A vacuum chamber is milled as a block open at the bottom. This part closes it, and the chamber stands on it.

- Datum: middle of the opening, on the block's lower face; y to the rear, z up.
- Block: 152 x 144 mm outside, opening 120 x 120 mm R12, M5 threads at (±68, ±64).
- The chamber's inner floor is at z = 8.
- A rack, base 100 x 100 mm R4 centred at y = -8, slides out to the front. Its underside runs at z = 7, on two strips 3 mm thick. Their M3 screws are drilled through as vents, and are at x = ±38, y = -38 and 22. The rack needs locating at its sides and rear.
- Two supports below have M4 screws at (±52, ±45). They cover x = 42 to 68 on each side, y = ±60.
- Air presses at 1 bar. Inside are clean vacuum and oxygen radicals.
- 60 a year.

I mill the floor in one piece from 6061 and leave it bare and washed, since a coating could shed or outgas.

A 12 mm plate, as large as the block, lies metal to metal on its lower face. A 3 mm cord in a groove 2.3 mm deep is squeezed by 23%. Over the ring's 129 mm square, air gives 0.287 x 0.101 x 129² / 12² = 3.35 MPa.

A plug of 119 x 119 mm rises 8 mm to the floor's level, with 0.5 mm of play all round, so it can't jam in the opening. In it lies the rack's seat, 4 mm deep: 3 for the strips and 1 to hold the rack's base. It has 0.25 mm of play at sides and rear, and is open at the front.

All threads are blind, so none is a leak, and the strips' vented screws trap no air in theirs. The M5 heads are sunk 5 mm, because below the plate they would just touch the supports.

The part in OpenSCAD (millimetres):

```openscad
// Chamber floor. z = 0 is the chamber's inner floor, 8 above the block's lower face.

$fn = 96;

eps = 0.01;
SIDES = [-1, 1];
PITCH = [[3, 0.5], [4, 0.7]];
CORE = [[3, 2.5], [4, 3.3]];
CLEAR = 5.5;  // M5
HEAD_ROOM = 10;  // counterbore for ISO 4762 heads, M5
GROOVE = [3.9, 2.3];  // 3 mm cord: width, squeezed height
ROOM = 120;
ROOM_R = 12;
BODY_W = 152;
BODY_D = 144;
PLATE_T = 12;
SILL = 8;  // the body reaches SILL below the floor
PLATE_RING = [129, 129, 16.5];
PLATE_SCREWS = [for (a = SIDES, b = SIDES) [a * 68, b * 64]];
PLATE_SCREW_SUNK = 5;
BRACKET_TOP_SCREWS = [for (s = SIDES) [-16, s * 45]];
BRACKET_X = 68;
RACK_Y = -8;
RACK_W = 100;
RACK_D = 100;
RACK_SUNK = 1;
RACK_BASE_R = 4;
RUNNER_T = 3;
RUNNER_X = 38;
RUNNER_SCREW = 30;
RUNNER_SCREWS = [for (a = SIDES, b = SIDES) [a * RUNNER_X, RACK_Y + b * RUNNER_SCREW]];
RACK_SEAT_OUT = 8;  // the seat runs out at the front
RACK_SEAT_DEPTH = RACK_SUNK + RUNNER_T;
RACK_SEAT = [RACK_W + 0.5, RACK_D + RACK_SEAT_OUT + 0.5, RACK_BASE_R + 0.25];
RACK_SEAT_Y = RACK_Y - RACK_SEAT_OUT / 2;

under = -SILL - PLATE_T;

function grown(size, by) = [size[0] + 2 * by, size[1] + 2 * by, size[2] + by];

// A hole that runs up from z = 0.
module drill(d, depth) {
    translate([0, 0, -eps])
        cylinder(d = d, h = depth + eps);
}

// Blind threads; the core hole runs three pitches deeper.
module tap(d, depth) {
    drill(d, depth);
    drill(lookup(d, CORE), depth + 3 * lookup(d, PITCH));
}

// A rounded rectangle (width, height, radius).
module rounded(size) {
    offset(r = size[2])
        square([size[0] - 2 * size[2], size[1] - 2 * size[2]], center = true);
}

// A face groove on a rounded rectangle, cut down from z = 0.
module cord_groove(line) {
    translate([0, 0, -GROOVE[1]])
        linear_extrude(GROOVE[1] + eps)
            difference() {
                rounded(grown(line, GROOVE[0] / 2));
                rounded(grown(line, -GROOVE[0] / 2));
            }
}

difference() {
    union() {
        translate([-BODY_W / 2, -BODY_D / 2, under])
            cube([BODY_W, BODY_D, PLATE_T]);
        translate([0, 0, -SILL - 1])
            linear_extrude(SILL + 1)
                rounded(grown([ROOM, ROOM, ROOM_R], -0.5));
    }

    translate([0, 0, -SILL])
        cord_groove(PLATE_RING);

    translate([0, RACK_SEAT_Y, -RACK_SEAT_DEPTH])
        linear_extrude(RACK_SEAT_DEPTH + eps)
            rounded(RACK_SEAT);

    for (p = RUNNER_SCREWS)
        translate([p[0], p[1], -RACK_SEAT_DEPTH])
            mirror([0, 0, 1])
                tap(3, 8);

    for (p = PLATE_SCREWS)
        translate([p[0], p[1], under]) {
            drill(CLEAR, PLATE_T + eps);
            drill(HEAD_ROOM, PLATE_SCREW_SUNK);
        }

    for (s = SIDES, p = BRACKET_TOP_SCREWS)
        translate([s * (BRACKET_X + p[0]), p[1], under])
            tap(4, 7);
}
```
